The cover of a pool cleaner, 30,000 a year, shields its gears and carries a hinged front arm, in chlorinated water and sunlight. From the hose axis, with z up from the floor, it stands on a deck at z = 17.5 along a trapezoid with corners at (-93.5, ±103) and (50, ±145.8), rounded 22 and 12 mm, its ends bowed to 230 mm; a 3 mm fence lies 2.8 mm inside, with a gap of 70 mm at each window where the skirt can spring inward, and the 3 mm deck has windows 14.6 mm wide at (-93.5, ±46) and (50, ±90). It clears a gear plate of 39.2 mm radius up to z = 111.3 and, within 30 mm of the axis, its collar and screws up to 114.8, lets a 38.6 mm stem through under a clip at z = 134.5, and traps pressed-in shafts ending at (14.1, 59, 68.5) and (0, 58.6, 88.5). The arm's 4 mm ears, inner faces at y = ±76.2, turn 20 degrees on 11.8 mm pins at x = 23.7, z = 63.2; their tails, then 28.5 mm below the pins, push forward with 150 N each.

Sunlight decides the material: ASA keeps its colour and toughness outdoors. One moulding with 2.5 mm walls covers the train and rises in tiers to a crown and a collar, whose top at z = 134 lies 0.5 mm under the clip. Its 39.2 mm bore clears the stem.

Four tabs, 14 mm wide, pass through the deck's windows and catch under it with 1.2 mm barbs. Lead-ins on three sides guide them in, so no screws are needed.

The arm's ears hang in slots open to the rear, which draw with the mould. The front wall of each slot stops the tail when the arm is up. The pivot holes lie across the draw, so I drill them, 12 mm for 0.2 mm of play, and save two slides.

Two 1.5 mm ribs hang from the roof, 0.5 mm behind the shafts' ends, and keep them in. A 1.8 mm vent opens ahead of the collar.

The part in build123d (millimetres):

```python
"""Hood."""

import functools
import math
from build123d import *

WALL = 2.5
CORNER_R, ROOT_R = WALL / 2, 1  # inside corners between walls, and the edges of the slots for the arm's ears
DRAFT = 1
FINE_DRAFT = 0.6  # of the walls that hold the gear shafts; it sets where the shafts end
SHUT_OFF = 4  # edges along which the mould's halves shut on each other lean so far
PLAY = 0.2  # running clearance of moulded pieces, on the diameter for shafts
FRONT_X, REAR_X = -93.5, 50
FRONT_Y, REAR_Y = 103, 145.8  # half widths at the sharp corners
END_BOW = 230
FRONT_R, REAR_R = 22, 12
SOLE_Z, SOLE_T = 11.8, 2.7
FLOOR_Z = SOLE_Z + SOLE_T  # underside of the housing
DECK_Z = FLOOR_Z + 3  # top of the housing's floor; the hood stands here
TILT = 7  # the arm and the tiers under it rise toward the front
HOOD_WALL = 2.5
REAR_DRAFT = 2.5
SHOULDER = [(22.5, 0, -93.3, 102.8, 145.6, 230, 22, 12), (25, 0.5, -92.3, 100.4, 145.3, 240, 22, 11.5), (29.5, 3.4, -88.7, 90.5, 145.2, 360, 24, 10.5), (33.5, TILT, -84, 78, 145.6, 1500, 26, 9)]
TIERS = [(37, TILT, -81, 73.5, 141.5, 1500, 26, 8), (53, TILT, -80.3, 72.5, 140.5, 1500, 26, 8)]
TIER_TOP = (71, TILT, -76.5, 58, 108, 1500, 26, 8)
TIER_SETBACK = 5
STEP_BLEND, EDGE_BLEND = (0.2, 0.07), (0.1, 0.05)  # the two creases under the arm are rounded over these shares of the faces below and above
CROWN_NOSE_X, CROWN_NOSE_R, CROWN_SIDE_R = -73, 30, 210
CROWN_Y, CROWN_Z, CROWN_DRAFT = 73.5, 50, 1.5  # half width at the rear, where its wall starts
CROWN_FLANK_R, CROWN_NOSE_TURN = 70, 15  # the flank lies between nose and side
DOME_TOP, DOME_X, DOME_ARCH_R, DOME_LONG_R = 133.5, 100, 92, 850
DOME_STATIONS = (-90, -40, 10, 60)
CROWN_EDGE, ARCH_EDGE = 4.5, 1.2
COLLAR_D, COLLAR_Z, COLLAR_BLEND, COLLAR_EDGE = 47.5, 134, 2.6, 0.9
TAIL_WAY_Y, TAIL_WAY_Z, TAIL_WAY_LEAN = (75.2, 86), 29.5, (3, 40)  # slots for the arm's ears, open to the rear; their front leans, below and above the pivot
VENT_X, VENT_D = -57, 1.8
SHAFT_RIB_T, SHAFT_RIB_GAP = 1.5, 0.5  # a rib stands behind each gear shaft and keeps it in
HOOD_TABS = [(FRONT_X, -46), (FRONT_X, 46), (REAR_X, -90), (REAR_X, 90)]
HOOD_TAB_W = 14
BARB = 1.2
HOOD_TAB_TIP, HOOD_TAB_LEAD = 9.5, 1.5  # height of the tip, and the lead-in on each side of it
ARM_AT = (37, 0, 56.5)
PIVOT_X = -14
PIVOT_H = 5
PIVOT_D = 11.8
EAR_Y = 76.2
TAIL_X, TAIL_L = (-12, -2.6), 31  # the tip of the tail under each ear
ARM_LIFT = 20
SEAT_D = 38.6
OSC_X = -10
OSC_Z = 62
CHAMBER_Y = 30
MODULE = 1
DRUM_PINION = 12
SHORT_WHEEL = 38
SHORT_PINION = 11
LONG_WHEEL = 38
LONG_AT = (0, 88.5)
GEAR_SHAFT_D = 5
PILLAR_Y = (37.2, 40.6)
GEAR_TOP = 107
PLATE_Z = GEAR_TOP + 0.25


def tan(degrees):
    return math.tan(math.radians(degrees))


def around(radius, degrees, centre=(0, 0)):
    return Vector(centre[0] + radius * math.cos(math.radians(degrees)), centre[1] + radius * math.sin(math.radians(degrees)))


def heading(a, b):
    return math.degrees(math.atan2(b[1] - a[1], b[0] - a[0]))


def crossing(a, ra, b, rb, side):
    """The point that lies ra from a and rb from b, to the left (1) or right (-1) of the line."""
    d = math.dist(a[:2], b[:2])
    return tuple(around(ra, heading(a, b) + side * math.degrees(math.acos((ra * ra + d * d - rb * rb) / (2 * ra * d))), a))[:2]


def arc(centre, radius, start, end):
    return Edge.make_three_point_arc(*(around(radius, a, centre) for a in (start, (start + end) / 2, end)))


def closed(edges):
    """A wire through these edges, with straight lines across the gaps."""
    out = []
    for a, b in zip(edges, edges[1:] + edges[:1]):
        out += [a] + ([Edge.make_line(a @ 1, b @ 0)] if (a @ 1 - b @ 0).length > 1e-5 else [])
    return Wire(out)


def lifted(shape, z):
    return shape.moved(Location((0, 0, z)))


def tapered(x, y, z, draft=FINE_DRAFT):
    """A block between two x, two y and two z that narrows from the first z toward the second."""
    k = abs(z[1] - z[0]) * tan(draft)
    x, y = sorted(x), sorted(y)
    return Solid.make_loft([Wire.make_polygon([(x[0] + d, y[0] + d, h), (x[1] - d, y[0] + d, h), (x[1] - d, y[1] - d, h), (x[0] + d, y[1] - d, h)]) for h, d in zip(z, (0, k))], ruled=True)


def turned(points, at=(0, 0)):
    """The solid that a profile of (radius, z) sweeps round an upright axis."""
    return Solid.revolve(Face(Wire.make_polygon([(r, 0, z) for r, z in points])), 360, Axis.Z).moved(Location((*at[:2], 0)))


def pin(d, z, at=(0, 0), draft=0):
    """A round pin of diameter d at the first z, which narrows toward the second."""
    return turned([(0, z[0]), (d / 2, z[0]), (d / 2 - abs(z[1] - z[0]) * tan(draft), z[1]), (0, z[1])], at)


def across(x, z):
    """Places a piece with its own z along the head's y, on the axis through x and z; its own y points down."""
    return Location((x, 0, z), (-90, 0, 0))


def corners(shape, inside=True):
    """The sharp inside, or outside, edges of a shape."""
    found, seen = ShapeList(), {}
    for face in shape.faces():
        for edge in face.edges():
            normal = face.normal_at(edge @ 0.5) if edge.length > 0.1 else None
            if normal and edge in seen and normal.get_angle(seen[edge]) > 20 and (normal.cross(edge % 0.5).dot(seen[edge]) > 0) == inside:
                found.append(edge)
            seen[edge] = normal
    return found


def end_centre(front, front_y, rear, rear_y, bow):
    return crossing((front, front_y), bow, (rear, rear_y), bow, -1)


def plan(front, front_y, rear, rear_y, bow, front_r, rear_r, inset=0):
    """A trapezoid with bowed ends and round corners."""
    cx, cy = end_centre(front, front_y, rear, rear_y, bow)
    a, b = [(x, cy + math.sqrt((bow - r) ** 2 - (x - cx) ** 2)) for x, r in ((rear - rear_r, rear_r), (front + front_r, front_r))]
    ta, tb = heading((cx, cy), a), heading((cx, cy), b)
    half = [(a, rear_r, 0, ta), ((cx, cy), bow, ta, tb), (b, front_r, tb, 180)]
    other = [((c[0], -c[1]), r, -end, -start) for c, r, start, end in half[::-1]]
    return closed([arc(c, r - inset, start, end) for c, r, start, end in half + other])


def footprint(inset, z):
    return lifted(plan(FRONT_X, FRONT_Y, REAR_X, REAR_Y, END_BOW, FRONT_R, REAR_R, inset), z)


def rear_at(z):
    return REAR_X - (z - DECK_Z) * tan(REAR_DRAFT)


ARM_PLACE = Location(ARM_AT, (0, TILT, 0))
PIVOT = (ARM_PLACE * Location((PIVOT_X, 0, PIVOT_H))).position
TAIL_TIP = PIVOT + Vector(TAIL_X[0] - PIVOT_X, 0, -TAIL_L).rotate(Axis.Y, TILT + ARM_LIFT)  # with the arm up
SHORT_AT = crossing((OSC_X, OSC_Z), MODULE * (DRUM_PINION + SHORT_WHEEL) / 2, LONG_AT, MODULE * (SHORT_PINION + LONG_WHEEL) / 2, -1)
SHAFT_TIP_L, LONG_SHAFT_L, SHORT_SHAFT_L = 2.6, 29, 21.5  # the gear shafts are plain and stand out of the wall that holds them, to be drawn once the hood is off
LONG_SHAFT_Y, SHORT_SHAFT_Y = CHAMBER_Y + (OSC_Z - LONG_AT[1] + 2) * tan(FINE_DRAFT) + WALL - SHAFT_TIP_L, PILLAR_Y[1] - (SHORT_AT[1] - 2 - FLOOR_Z) * tan(FINE_DRAFT) - SHAFT_TIP_L


def level(row, inset, drop, setback=0):
    z, tilt, front, front_y, rear_y, bow, front_r, rear_r = row
    outline = plan((front - rear_at(z)) / math.cos(math.radians(tilt)), front_y, -setback, rear_y, bow, front_r, rear_r, inset)
    return outline.moved(Location((rear_at(z), 0, z - drop), (0, tilt, 0)))


def shield(inset):
    """Plan of the crown: a nose, two flanks and two long sides, all tangent, and a straight rear."""
    nose = (CROWN_NOSE_X + CROWN_NOSE_R, 0)
    flank = tuple(around(CROWN_NOSE_R - CROWN_FLANK_R, 180 - CROWN_NOSE_TURN, nose))[:2]
    rear = rear_at(CROWN_Z) - 2
    side = crossing(flank, CROWN_SIDE_R - CROWN_FLANK_R, (rear, CROWN_Y), CROWN_SIDE_R, -1)
    t0, t1, t2 = math.degrees(math.acos((rear - inset - side[0]) / (CROWN_SIDE_R - inset))), heading(side, flank), heading(flank, nose)
    half = [(side, CROWN_SIDE_R, t0, t1), (flank, CROWN_FLANK_R, t1, t2)]
    other = [((c[0], -c[1]), r, -end, -start) for c, r, start, end in half[::-1]]
    return closed([arc(c, r - inset, start, end) for c, r, start, end in half + [(nose, CROWN_NOSE_R, t2, 360 - t2)] + other])


def crown(inset):
    low, high = CROWN_Z - inset, DOME_TOP + 5
    arches = [closed([arc((0, DOME_TOP - DOME_ARCH_R - (x - DOME_X) ** 2 / (2 * DOME_LONG_R)), DOME_ARCH_R - inset, 20, 160), Edge.make_line((-DOME_ARCH_R, 0), (DOME_ARCH_R, 0))]) for x in DOME_STATIONS]
    with BuildPart() as part:
        add(Solid.make_loft([lifted(shield(inset + (z - CROWN_Z) * tan(CROWN_DRAFT)), z) for z in (low, high)], ruled=True))
        add(Solid.make_loft([Plane.YZ.offset(x) * arch for x, arch in zip(DOME_STATIONS, arches)]), mode=Mode.INTERSECT)
        top = part.faces().sort_by(Axis.Z)[-1]
        fillet([e for e in top.edges() if e.bounding_box().size.X > 5], CROWN_EDGE - inset)
        fillet([e for e in part.faces().sort_by(Axis.X)[-1].edges() if e.bounding_box().max.Z > CROWN_Z + 1], ARCH_EDGE)
    return part.part


def tail_way(side, inset):
    """The slot for one of the arm's ears."""
    knee = PIVOT.Z - inset / 2

    def ring(z):
        front = TAIL_TIP.X - (min(z, knee) - TAIL_TIP.Z) * tan(TAIL_WAY_LEAN[0]) - max(z - knee, 0) * tan(TAIL_WAY_LEAN[1]) - inset
        k = (z - TAIL_WAY_Z) * tan(DRAFT) + inset
        inner, outer = side * (TAIL_WAY_Y[0] - k), side * (TAIL_WAY_Y[1] + k)
        return Wire.make_polygon([(front, inner, z), (REAR_X + 5, inner, z), (REAR_X + 5, outer, z), (front, outer, z)])
    way = Solid.make_loft([ring(TAIL_WAY_Z - inset), ring(knee), ring(TIER_TOP[0] + 10)], ruled=True)
    return way.fillet(ROOT_R + inset, [e for e in way.edges() if (e @ 0.5).X < REAR_X and abs((e @ 0.5).Z - knee) > 1 and (e @ 0.5).Z < TIER_TOP[0] + 9])


def between(a, b, share):
    return [between(u, v, share) for u, v in zip(a, b)] if isinstance(a, (tuple, list)) else a + (b - a) * share


def round_crease(before, crease, after, shares):
    """Three levels that round a crease; they reach these shares of the way to its neighbours."""
    start, end = between(crease, before, shares[0]), between(crease, after, shares[1])
    return [level(*sizes) for sizes in (start, between(crease, between(start, end, 0.5), 0.5), end)]


def crown_foot():
    """The blend between the crown and the top tier, under the arm."""
    top = Face(level(TIER_TOP, 0.3, 0, TIER_SETBACK))
    plane = Plane(top.center(), z_dir=(tan(TILT), 0, 1))
    with BuildPart() as foot:
        add(crown(0))
        add(plane * tapered((-REAR_Y, REAR_Y), (-REAR_Y, REAR_Y), (-1, 0), 0))
        fillet([e for e in corners(foot.part) if abs(plane.to_local_coords(e @ 0.5).Z) < 0.1], CORNER_R)
        add(Solid.extrude(lifted(top, -0.5), (0, 0, 3)), mode=Mode.INTERSECT)
        add([tail_way(side, 0.2) for side in (1, -1)], mode=Mode.SUBTRACT)
    return foot.part


@functools.cache
def hood_body(inset):
    """The hood as a solid; with an inset, the room inside it, which runs on below the skirt."""
    drop = inset / 2
    base = footprint(inset - drop * tan(2), DECK_Z - drop)
    shoulder = [level(row, inset, drop) for row in SHOULDER]
    rows = [(row, inset, drop, 0) for row in (SHOULDER[-1], *TIERS)] + [(TIER_TOP, inset * 0.6, inset, TIER_SETBACK)]
    step, edge, top = round_crease(*rows[:3], STEP_BLEND), round_crease(*rows[1:], EDGE_BLEND), level(*rows[-1])
    bands = [Solid.make_loft(wires, ruled=len(wires) == 2) for wires in ([base, shoulder[0]], shoulder, [shoulder[-1], step[0]], step, [step[-1], edge[0]], edge, [edge[-1], top])]
    sides = [f for band in bands for f in band.faces() if len(f.edges()) == 4]
    with BuildPart() as body:
        add(Solid(Shell(sides + [Face(base), Face(top)])))
        if inset:
            fillet(body.faces().sort_by(Axis.Z)[-1].edges(), CORNER_R)
        add([tail_way(side, inset) for side in (1, -1)], mode=Mode.SUBTRACT)
        add(crown(inset))
        if inset:  # round both slots, from their rim in the top tier on down the rear wall
            fillet([e for e in corners(body.part, inside=False) if 0 < abs((e @ 0.5).Y) - CROWN_Y < 20 and (e @ 0.5).Z > TIER_TOP[0] and (e @ 0.5).X > 0], ROOT_R)
        else:
            add(crown_foot())
    return body.part


def hood_tab(x, y):
    """A snap tab under the skirt, with its barb below the housing's flange and a lead-in on three sides."""
    out, catch, half, top = math.copysign(1, x), FLOOR_Z - 0.1, HOOD_TAB_W / 2, DECK_Z + 0.5
    profile = [(-0.2, top), (-0.2, catch), (BARB, catch), (BARB, catch - 0.6), (-0.8, HOOD_TAB_TIP), (-2, HOOD_TAB_TIP), (-2.2, top)]
    face = [(half - (DECK_Z - z) * tan(SHUT_OFF), z) for z in (top, SOLE_Z)] + [(half - HOOD_TAB_LEAD, HOOD_TAB_TIP)]
    blank = Solid.extrude(Face(Wire.make_polygon([(x + out * d, y - HOOD_TAB_W, z) for d, z in profile])), (0, 2 * HOOD_TAB_W, 0))
    return blank & Solid.extrude(Face(Wire.make_polygon([(x - 3, y + v, z) for v, z in face + [(-v, z) for v, z in face[::-1]]])), (6, 0, 0))


def shaft_rib(at, end):
    """Hangs from the dome to the underside of the gear shaft that ends at that y."""
    x, z = at
    return tapered((x - SHAFT_RIB_T / 2, x + SHAFT_RIB_T / 2), (end + SHAFT_RIB_GAP, end + 9), (z - GEAR_SHAFT_D / 2, DOME_TOP), -0.5) & hood_body(HOOD_WALL / 2)


drilled = True

bore = SEAT_D / 2 + 0.3
with BuildPart() as hood:
    add(hood_body(0))
    add(pin(COLLAR_D, (COLLAR_Z, DOME_TOP - 12), draft=-2))
    fillet([e for e in hood.edges() if abs(math.hypot((e @ 0.5).X, (e @ 0.5).Y) - COLLAR_D / 2) < 1 and e.geom_type == GeomType.BSPLINE], COLLAR_BLEND)
    fillet(hood.faces().sort_by(Axis.Z)[-1].edges(), COLLAR_EDGE)
    add(hood_body(HOOD_WALL), mode=Mode.SUBTRACT)
    room = pin(COLLAR_D - 2 * HOOD_WALL + 0.4, (COLLAR_Z - HOOD_WALL, PLATE_Z), draft=-2)
    add(room.fillet(CORNER_R, room.edges().sort_by(Axis.Z)[-1:]), mode=Mode.SUBTRACT)
    add(pin(2 * bore, (COLLAR_Z - 5, COLLAR_Z + 1)), mode=Mode.SUBTRACT)
    add([shaft_rib(SHORT_AT, SHORT_SHAFT_Y + SHORT_SHAFT_L), shaft_rib(LONG_AT, LONG_SHAFT_Y + LONG_SHAFT_L)])
    add(pin(VENT_D, (DOME_TOP - 12, DOME_TOP - 22), (VENT_X, 0), DRAFT), mode=Mode.SUBTRACT)
    if drilled:
        add(pin(PIVOT_D + PLAY, (-EAR_Y, EAR_Y)).moved(across(PIVOT.X, PIVOT.Z)), mode=Mode.SUBTRACT)
    add([hood_tab(x, y) for x, y in HOOD_TABS])

result = hood.part
```
